The 300 W motor of a benchtop polisher runs at 1,500 rpm and drives a 280 mm pulley at 241 rpm by a cogged Z-section V-belt (ZX); this part sits on the motor's shaft, and 120 are needed a year. Down from the motor's mounting face, the 14 mm shaft has a shoulder at 7 mm and ends at 34 mm, with a 5 × 5 × 20 mm key from 9 to 29 mm, and the belt's mid-plane lies at 26 mm. Motor and pulley are lowered together through an opening 54 mm wide in the base, the torque is 1.9 N m in steady use and 2.9 N m at its peak, and the surroundings are dry.

The speed ratio sets the pitch diameter: 280 × 241 / 1,500 = 45 mm. With the groove's lips it is 50 mm outside, which passes the 54 mm opening with 2 mm to spare on each side. So small a piece is turned from C45 bar, with groove and bore in one chucking so that the belt runs true at 1,500 rpm.

The groove has 34°, narrower than the belt's own 40°, because the flanks close as the belt bends round such a small pulley. It is 9 mm deep and still leaves over 6 mm of steel outside the keyway.

The belt runs near the shaft's end, so a 34 mm hub reaches up from the rim to the shaft's shoulder, which sets the height. The pulley is 27 mm long in all and bears on the whole key. An M5 set screw in the hub presses on the key and keeps the pulley from sliding off; the hub gives it 7.7 mm of thread.

The part in OpenSCAD (millimetres):

```openscad
// Motor pulley, upright as fitted, its axis on z. The motor's mounting face lies at z = 100.

$fn = 96;

BELT_Z = 74;
RIM_W = 16;
GROOVE_DEEP = 9;
MOTOR_GROOVE_ANGLE = 34;
RIM_LOW = BELT_Z - RIM_W / 2;
RIM_HIGH = BELT_Z + RIM_W / 2;
MOTOR_SHAFT_D = 14;
MOTOR_KEY = [5, 5, 20];
MOTOR_KEYWAY = 2.3;
MOTOR_HUB_D = 34;
MOTOR_HUB_TOP = 93;
MOTOR_GRUB_Z = 87;
BELT_W = 10;  // width across the top
BELT_PITCH_H = 2.5;  // pitch line below the top
BELT_ANGLE = 40;  // angle between the flanks
BELT_D2 = 45;  // this pulley's pitch diameter
eps = 0.01;

// The rim of a pulley for a Z belt (ISO 4183), from below upward. The belt's flanks close to this angle as it bends.
function belt_groove(datum_d, angle) =
    let (
        r = datum_d / 2 + BELT_PITCH_H,
        slope = tan(angle / 2),
        mouth = BELT_W / 2 - BELT_PITCH_H * (tan(BELT_ANGLE / 2) - slope),
        floor_half = mouth - GROOVE_DEEP * slope
    )
    [
        [r, RIM_LOW],
        [r, BELT_Z - mouth],
        [r - GROOVE_DEEP, BELT_Z - floor_half],
        [r - GROOVE_DEEP, BELT_Z + floor_half],
        [r, BELT_Z + mouth],
        [r, RIM_HIGH]
    ];

bore = MOTOR_SHAFT_D / 2;
hub = MOTOR_HUB_D / 2;

module pulley() {
    difference() {
        rotate_extrude()
            polygon(concat(
                [[bore, RIM_LOW]],
                belt_groove(BELT_D2, MOTOR_GROOVE_ANGLE),
                [
                    [hub, RIM_HIGH],
                    [hub, MOTOR_HUB_TOP - 0.5],
                    [hub - 0.5, MOTOR_HUB_TOP],
                    [bore + 0.2, MOTOR_HUB_TOP],
                    [bore, MOTOR_HUB_TOP - 0.5]
                ]
            ));

        translate([0, -MOTOR_KEY[0] / 2, RIM_LOW - eps])
            cube([bore + MOTOR_KEYWAY, MOTOR_KEY[0], MOTOR_HUB_TOP - RIM_LOW + 2 * eps]);

        // tapped M5, over the key
        translate([0, 0, MOTOR_GRUB_Z])
            rotate([0, 90, 0])
                cylinder(r = 5 / 2, h = MOTOR_HUB_D);
    }
}

pulley();
```
